We need the body tube of an electric cylinder, 1,000 a year. It joins two end caps whose faces stand 172 mm apart, and it guides the piston between them.

Measure from the axis, y upward. Each cap has a 3 mm long pilot, 31.96 mm at the rear and 31.85 mm at the front, and four M6 screws at (±16.25, ±16.25) that reach up to 14.5 mm into the tube. The piston's wear band runs at 31.94 mm. Two keys, 5.94 mm wide, stand out to a radius of 18 mm at top and bottom and must not let the piston turn more than 0.25 degrees.

Position switches sit on the left and right, at y = ±6.8. They need a T-slot with a 5.2 mm mouth, 6.5 mm inside, 1.2 mm lip and 4.5 mm depth. The caps are 45.5 mm square. Thrust is 350 N either way, key torque 0.62 N m. Dry hall.

Every feature except the end threads and lead-ins runs the full length, so I extrude 6063 and saw it. The switch slots then cost nothing per piece.

The section is 45 mm square, just inside the caps. The bore is honed to 32 mm, and the two keyways are broached 6 mm wide out to a radius of 18.5 mm. That leaves 0.03 mm each side of a key, or 0.1 degree of turn, and 4 mm of wall above the keyway. Between the bore and the switch slots the wall is 2.4 mm.

Four 4 mm ports run through the corners and lead the drill for the M6 cores. The threads are 16 mm deep, which covers the 14.5 mm reach of the screws; each carries only 350 / 4 = 88 N of thrust. A 30 degree lead-in at both ends of the bore lets the pilots and wear band enter without being scraped. Anodising gives the keys a hard surface to slide on.

CAD program (build123d, mm):

```python
"""Barrel."""

import math
from build123d import *

def four(x, y):
    return [(x, y), (-x, y), (-x, -y), (x, -y)]


PITCH = {2.5: 0.45, 3: 0.5, 4: 0.7, 5: 0.8, 6: 1, 8: 1, 10: 1.25, 13: 1, 16: 1, 18: 1, 23: 1, 24: 1}
ENTRY_L, ENTRY_SLOPE = 0.8, math.tan(math.radians(30))  # the lead-in at each end of the bore, for the caps' pilots and the wear band
FRAME_R = 6.5
CAP_BOLTS, MOUNT_DEPTH = four(16.25, 16.25), 16
BARREL_L = 172
BARREL_W = 45
SLOT_AT, SLOT_MOUTH, SLOT_W, SLOT_LIP, SLOT_DEPTH = 6.8, 5.2, 6.5, 1.2, 4.5  # T-slots for cylinder sensors
BARREL_FLUTE = [(10.7, 0), (14, 1.3), (15.3, 0)]  # place across the face, depth
BORE, KEYWAY_W, KEYWAY_TO, SCREW_PORT_D = 32, 6, 18.5, 4
CENTRE = [(0, 0)]


def turned(points, mode=Mode.ADD):
    """Revolves an outline of (diameter, z) about Z."""
    with BuildSketch(Plane.XZ) as half:
        Polygon(*[(d / 2, z) for d, z in points], align=None)
    revolve(half.sketch, Axis.Z, mode=mode)


def prism(sketch, z0, z1, mode=Mode.ADD, plane=Plane.XY):
    extrude(plane.offset(z0) * sketch, z1 - z0, dir=plane.z_dir, mode=mode)


def boss(d, z0, z1, spots=CENTRE, plane=Plane.XY, mode=Mode.ADD):
    with BuildSketch() as circles:
        with Locations(*spots):
            Circle(d / 2)
    prism(circles.sketch, z0, z1, mode, plane)


def hole(d, z0, z1, spots=CENTRE, plane=Plane.XY):
    boss(d, z0, z1, spots, plane, Mode.SUBTRACT)


def tapped(d, z0, z1, spots=CENTRE, plane=Plane.XY):
    """A thread from z0 to z1; its core hole goes two pitches further."""
    hole(d, z0, z1, spots, plane)
    hole(d - PITCH[d], z1, z1 + math.copysign(2 * PITCH[d], z1 - z0), spots, plane)


def entry(d, z, inward):
    """The lead-in of a bore whose mouth is at z."""
    turned([(0, z), (d + 2 * ENTRY_L * ENTRY_SLOPE, z), (d, z + inward * ENTRY_L), (0, z + inward * ENTRY_L)], Mode.SUBTRACT)


def flutes(shape, width):
    """Two flutes in each of the left and right sides of a square section."""
    with BuildSketch() as s:
        Polygon(*[(width / 2 - depth, y) for y, depth in reversed(shape)], align=None)
        mirror(about=Plane.XZ)
        mirror(about=Plane.YZ)
    return s.sketch


def barrel_section(bore=BORE, keyway=KEYWAY_W):
    with BuildSketch() as s:
        RectangleRounded(BARREL_W, BARREL_W, FRAME_R)
        for turn in (0, 90):
            add(flutes(BARREL_FLUTE, BARREL_W), rotation=turn, mode=Mode.SUBTRACT)
        with Locations(*four(BARREL_W / 2, SLOT_AT)):
            Rectangle(2 * SLOT_DEPTH, SLOT_MOUTH, mode=Mode.SUBTRACT)
        with Locations(*four((BARREL_W - SLOT_DEPTH - SLOT_LIP) / 2, SLOT_AT)):
            RectangleRounded(SLOT_DEPTH - SLOT_LIP, SLOT_W, 0.5, mode=Mode.SUBTRACT)
        Circle(bore / 2, mode=Mode.SUBTRACT)
        Rectangle(keyway, 2 * KEYWAY_TO, mode=Mode.SUBTRACT)
        with Locations(*CAP_BOLTS):
            Circle(SCREW_PORT_D / 2, mode=Mode.SUBTRACT)
    return s.sketch


with BuildPart() as p:
    prism(barrel_section(), 0, BARREL_L)
    for end, inward in ((0, 1), (BARREL_L, -1)):
        tapped(6, end, end + inward * MOUNT_DEPTH, CAP_BOLTS)
        entry(BORE, end, inward)

result = p.part
```
